This pinion turns on a fixed, hardened 2 mm pin in a servo's gear train and carries the wheel that drives it. Z 0 is its lower end, which runs on a brass face. That wheel is brass, 1 mm thick, lies at Z 0.1 to 1.1 and must turn with the pinion; its hole will be made to suit. The pinion drives a second wheel at Z 1.7 to 3.3: 49 teeth, module 0.3, 20°, profile shift -0.4, centres 9.0 mm apart, ratio 4.45:1. The next gear on the pin starts at Z 3.9.

At stall it passes on at most 74 mN·m, and it runs at up to 3000 rpm, greased, both ways. The shop can't hone a bore this small. 50,000 a year.

The driven wheel and the ratio call for 11 teeth, shifted by +0.4 to suit the wheel and the centres. The tooth force is 0.074 / 0.00165 = 45 N, roughly 235 MPa at the root over 1.6 mm of contact. With a sliding bore as well, I choose 16MnCr5, case hardened.

The teeth are hobbed over the full 3.9 mm. For the lowest 1.1 mm their tips are turned down from 4.14 to 3.6 mm. That stub presses into a toothed hole in the wheel, so teeth carry the torque, and the step above stops the wheel at the right height.

Since the bore can't be honed after hardening, it is reamed to 2.03 mm before. Hardening and pressing may close it by 0.014 mm, which still leaves 0.016 mm for grease. Between bore and tooth roots remain 0.38 mm of steel.

The part in build123d (millimetres):

```python
"""First pinion."""

import math
from typing import NamedTuple
from build123d import *

LEAD_IN = 0.3


class Gear(NamedTuple):
    module: float
    teeth: int
    shift: float
    width: float
    backlash: float = 0.01  # most of it comes off the wheels, so that the pinions keep a land on their tips
    pressure: float = 20

    @property
    def pitch_r(self):
        return self.module * self.teeth / 2

    @property
    def tip_r(self):
        return self.pitch_r + self.module * (1 + self.shift)

    @property
    def root_r(self):
        return self.pitch_r - self.module * (1.25 - self.shift)


SHIFT = 0.4
PINION_1 = Gear(0.3, 11, SHIFT, 3.9)
STUB_1 = (3.6, 1.1)
PRESS, BREAK = 0.02, 0.15
PIN_BORE = 2.03  # reamed; the quench and the wheel's press together close it by 0.014 at most


def level(z):
    return Plane.XY.offset(z)


def teeth(gear, tip_r=None, root_r=None, z=0.0):
    """Involute teeth with round roots, the first one on +X; tip_r and root_r cut them short."""
    tip_r, root_r = tip_r or gear.tip_r, root_r or gear.root_r
    alpha = math.radians(gear.pressure)
    base_r = gear.pitch_r * math.cos(alpha)
    thick = gear.module * (math.pi / 2 + 2 * gear.shift * math.tan(alpha)) - gear.backlash
    start_r = max(root_r + 0.35 * gear.module, base_r)
    radii = [start_r + (tip_r - start_r) * (k / 4) ** 1.5 for k in range(5)]

    def half(r):
        roll = math.acos(min(1, base_r / r))
        return thick / (2 * gear.pitch_r) + math.tan(alpha) - alpha - math.tan(roll) + roll

    def at(r, angle):
        return r * math.cos(angle), r * math.sin(angle)

    step = 2 * math.pi / gear.teeth
    with BuildSketch(level(z)) as plan:
        with BuildLine():
            for mid in (k * step for k in range(gear.teeth)):
                for side in (-1, 1):
                    Spline(*[at(r, mid + side * half(r)) for r in radii])
                ThreePointArc(at(tip_r, mid - half(tip_r)), at(tip_r, mid), at(tip_r, mid + half(tip_r)))
                ThreePointArc(at(start_r, mid + half(start_r)), at(root_r, mid + step / 2), at(start_r, mid + step - half(start_r)))
        make_face()
    return plan.sketch


def turned(profile):
    """A section for revolving about Z, from (radius, z) corners."""
    with BuildSketch(Plane.XZ) as section:
        with BuildLine():
            Polyline(*profile, close=True)
        make_face()
    return section.sketch


def pinion_profile(gear, stub):
    """The turned blank of a pinion, with its stub at z = 0."""
    r, h = stub[0] / 2, stub[1]
    return [(r - LEAD_IN, 0), (r, LEAD_IN), (r, h), (gear.tip_r, h), (gear.tip_r, gear.width - BREAK), (gear.tip_r - BREAK, gear.width)]


gear = PINION_1
stub = STUB_1

with BuildPart() as pinion:
    revolve(turned([(PIN_BORE / 2, 0), *pinion_profile(gear, stub), (PIN_BORE / 2, gear.width)]), Axis.Z)
    extrude(teeth(gear, tip_r=gear.tip_r + PRESS), gear.width, dir=(0, 0, 1), mode=Mode.INTERSECT)

result = pinion.part
```
